Please design a stiffener for a sheet-steel access door, two to a leaf and two leaves to a machine: 160 a year.

The leaf is a tray of 1.5 mm steel, 550 wide, 960 high and 20 deep outside, its corners bent with a 1.5 inner radius. The stiffeners run across its inside, 225 above and below the middle, and are fixed for good before the leaf is coated. They must not stand out past the tray's rim, because the leaf closes against a frame. Allow for a hand that leans on the middle of one with 50 N.

The job is to stop a large flat sheet from bowing and drumming. A plain angle does that: 16 x 16, bent from the same 1.5 mm DC01 as the door, so that the two weld and coat alike.

One leg lies on the sheet and leaves a flat of about 13 mm for the spot welds. The other stands up 16. With the door's 1.5 that makes 17.5, which stays 2.5 below the rim.

The length is 540. The door's flat between its bends is 544, so the angle clears the radii by 2 mm at each end.

Taken alone, as a beam of 540, the angle sees 50 x 540 / 4 = 6,750 N mm, or about 70 MPa. That is well inside mild steel, and the door's sheet helps.

The model, in build123d:

```python
"""Stiffener."""

from build123d import *

T = 1.5
STIFFENER = 16
STIFFENER_L = 540


def block(x0, x1, y0, y1, z0, z1, r=0, about=Axis.Z, mode=Mode.ADD):
    box = Solid.make_box(abs(x1 - x0), abs(y1 - y0), abs(z1 - z0), Plane((min(x0, x1), min(y0, y1), min(z0, z1))))
    add(box.fillet(r, box.edges().filter_by(about) if about else box.edges()) if r else box, mode=mode)


def flange(a, b, t, leg, angle=90):
    """Folds up the edge from a to b, which has the flat on its left. leg: its straight length, or an outline along and up from a."""
    a, b = Vector(*a), Vector(*b)
    along, up = (b - a).normalized(), Vector(0, 0, t)
    hinge, out = Axis(a + up * 2, -along), along.cross(Vector(0, 0, 1))
    add(Solid.revolve(Face(Wire.make_polygon([a, b, b + up, a + up])), angle, hinge))
    points = leg if isinstance(leg, list) else [(0, 0), ((b - a).length, 0), ((b - a).length, leg), (0, leg)]
    add(Solid.extrude(Face(Wire.make_polygon([a + along * u + out * v for u, v in points])), up).rotate(hinge, angle))


def tray(w, h, depth, t=T, sides=range(4), gap=0):
    """sides: 0 at -y, 1 at +x, 2 at +y, 3 at -x. gap: side 2 stands so far in."""
    y0, x1, y1, x0 = (sign * (size / 2 - 2 * t * (k in sides)) for k, (sign, size) in enumerate(((-1, h), (1, w), (1, h - 2 * gap), (-1, w))))
    block(x0, x1, y0, y1, 0, t)
    corners = [(x0, y0), (x1, y0), (x1, y1), (x0, y1)]
    for k in sides:
        flange(corners[k], corners[(k + 1) % 4], t, depth - 2 * t)


length = STIFFENER_L
leg = STIFFENER

with BuildPart() as angle:
    tray(length, leg, leg, sides=[2])

result = angle.part
```
